A fingertip switches a toy quadcopter on and off with this piece, which moves 2.5 mm forward and back in the top of the body and works a small slide switch below. With heights from the body's seam and x toward the tail, the deck lies between z 13.9 and 15, and its slot runs from x 10.4 to 27, 7.4 mm wide, rounded in front and hollow behind, with a fixed floor at z 12.4 under its front end. The switch lever is 2.5 × 2 mm, reaches up from z 9 to 13 and stands at x 19.85 in its rear position. The finger pushes with about 2 N; the piece must not lift out, and dirt should not fall through the slot. We need 100,000 a year.

The piece has to stay in the deck, grip the lever and offer a fingertip some hold. Moulded ABS does all three in one shot.

The body is 6.9 mm wide, which leaves 0.25 mm on each side of the slot. Wings 9.3 mm wide and 1 mm thick run under the deck, so it can't lift out. They reach 2.5 mm past the rear end and cover the slot there when the slider is forward, all but less than 0.1 mm at its two rounded corners.

A block underneath has a pocket of 2.46 × 1.96 mm, 0.04 mm tighter than the lever, and grips its top 2.5 mm. Hollows before and behind the block keep the top about 1 mm thick there, against sink marks. With these hollows alone, the body would be solid on both sides of the block, 2.65 mm thick over a length of 4.6 mm, and the top would be likely to sink there. So a groove 0.75 mm wide along each side of the block, up to z 14.3, joins the hollows; it leaves 1 mm of top and outer walls of 0.7 mm. The block's own walls are still 1.3 to 1.5 mm thick where they meet the top, so a faint mark may remain over them. The top stands 0.3 mm above the deck, with seven chevron ridges another 0.3 mm high for the fingertip.

The model, in FreeCAD:

```python
"""Power slider."""

import math
import FreeCAD as App
import Part
from FreeCAD import Vector

WALL, BODY_WALL = 1, 1.1
BOSS_DRAFT = 0.7
DECK = 15
SLOT_FROM, SLOT_TO, SLOT_W, SLIDER_TRAVEL, SLIDER_PLAY = 10.4, 27, 7.4, 2.5, 0.25
CHEVRONS, CHEVRON_PITCH = 7, 1.6
SLIDER_FLANGE = DECK - BODY_WALL - SLIDER_PLAY  # the top of the slider's wings, just under the deck
SLOT_FLOOR_END = 15.2
BOARD_T = 1
BOARD_Z = 3
BOARD_TOP = BOARD_Z + BOARD_T
SWITCH_X = 18.6
SWITCH, SWITCH_LEVER = (11.6, 4, 5), (2.5, 2, 4)


def lean(length, angle=BOSS_DRAFT):
    return abs(length) * math.tan(math.radians(angle))


def slab(x0, x1, y0, y1, z0, z1):
    return Part.makeBox(x1 - x0, y1 - y0, z1 - z0, Vector(x0, y0, z0))


def between(*levels):
    """A solid with straight sides through polygons, each given as (corners, z)."""
    wires = [Part.makePolygon([Vector(x, y, z) for x, y in corners + corners[:1]]) for corners, z in levels]
    return Part.makeLoft(wires, True, True)


def rib(x0, x1, y0, y1, root, tip, draft=BOSS_DRAFT):
    """A block with these sizes at its tip, drafted toward its root."""
    return between(*[([(x0 - m, y0 - m), (x1 + m, y0 - m), (x1 + m, y1 + m), (x0 - m, y1 + m)], z) for m, z in ((lean(tip - root, draft), root), (0, tip))])


def slider_outline(x0, x1, width, z0, z1):
    """Round at the front, hollow at the rear."""
    a, b = Vector(x0 + 0.35 * width, width / 2, z0), Vector(x0 + 0.35 * width, -width / 2, z0)
    c, d = Vector(x1 + 0.3, -width / 2, z0), Vector(x1 + 0.3, width / 2, z0)
    plan = Part.Wire([
        Part.Arc(a, Vector(x0, 0, z0), b).toShape(),
        Part.LineSegment(b, c).toShape(),
        Part.Arc(c, Vector(x1 - 0.7, 0, z0), d).toShape(),
        Part.LineSegment(d, a).toShape(),
    ])
    body = Part.Face(plan).extrude(Vector(0, 0, z1 - z0))
    return body.makeFillet(0.8, [e for e in body.Edges if e.CenterOfMass.x > x1 + 0.2])


def chevron(height, taper):
    """A tapered arrow with its point at the origin, its inner corner a cone."""
    m = lean(height, taper)
    a = math.atan2(1.7, 2.9)
    shift = m / math.cos(a)
    end_y = 2.9 - m
    end_x = end_y * math.tan(a)
    foot_x, foot_y = 0.9 - m * math.cos(a), m * math.sin(a)

    # the inner corner stands twice in the base, for both ends of the arc above it
    base = [Vector(x, y, 0) for x, y in ((0, 0), (1.7, -2.9), (2.6, -2.9), (0.9, 0), (0.9, 0), (2.6, 2.9), (1.7, 2.9))]
    upper = [Vector(x, y, height) for x, y in (
        (shift, 0), (end_x + shift, -end_y), (end_x + 0.9 - shift, -end_y), (foot_x, -foot_y),
        (foot_x, foot_y), (end_x + 0.9 - shift, end_y), (end_x + shift, end_y))]

    faces = [Part.Face(Part.makePolygon(base[:4] + base[5:] + base[:1]))]
    rim = []
    for i in range(7):
        j = (i + 1) % 7
        if i == 3:
            rim.append(Part.Arc(upper[i], Vector(0.9 - m, 0, height), upper[j]).toShape())
            side = Part.LineSegment(base[j], upper[j]).toShape()
            faces.append(side.revolve(base[j], Vector(0, 0, 1), math.degrees(2 * a)))
        else:
            rim.append(Part.LineSegment(upper[i], upper[j]).toShape())
            faces.append(Part.Face(Part.makePolygon([base[i], base[j], upper[j], upper[i], base[i]])))
    faces.append(Part.Face(Part.Wire(rim)))
    return Part.makeSolid(Part.Shell(faces))


front, rear, width, top = SLOT_FROM + SLIDER_TRAVEL + SLIDER_PLAY, SLOT_TO - SLIDER_PLAY, SLOT_W - 2 * SLIDER_PLAY, DECK + 0.3
lever, under = SWITCH_X + SLIDER_TRAVEL / 2, SLIDER_FLANGE - WALL

slider = slider_outline(front, rear, width, under, top)
wings = SLOT_FLOOR_END + SLIDER_TRAVEL + SLIDER_PLAY  # they keep it under the deck, and close the slot behind it
slider = slider.fuse(slab(wings, rear + SLIDER_TRAVEL, -width / 2 - 1.2, width / 2 + 1.2, under, SLIDER_FLANGE)).removeSplitter()

arrow = chevron(0.3, 30)
slider = slider.multiFuse([arrow.translated(Vector(front + 1.2 + k * CHEVRON_PITCH, 0, top)) for k in range(CHEVRONS)]).removeSplitter()

for x0, x1 in ((front + 2, lever - 2.3), (lever + 2.3, rear - 1.8)):
    slider = slider.cut(slab(x0, x1, -width / 2 + 1.1, width / 2 - 1.1, under, top - WALL))
for y in (-2.75, 2):  # grooves along both sides of the socket join the hollows, against sink marks
    slider = slider.cut(slab(lever - 3, lever + 3, y, y + 0.75, under, top - WALL))

slider = slider.fuse(rib(lever - 2.2, lever + 2.2, -1.95, 1.95, under, BOARD_TOP + 6.5)).removeSplitter()  # the socket on the switch's lever
x, y = (size / 2 - 0.02 for size in SWITCH_LEVER[:2])
slider = slider.cut(slab(lever - x, lever + x, -y, y, BOARD_TOP, BOARD_TOP + SWITCH[2] + SWITCH_LEVER[2]))
slider = slider.cut(slab(lever - 0.8, lever + 0.8, -0.7, 0.7, BOARD_TOP, top - WALL))

result = slider.removeSplitter()
Part.show(result)
```
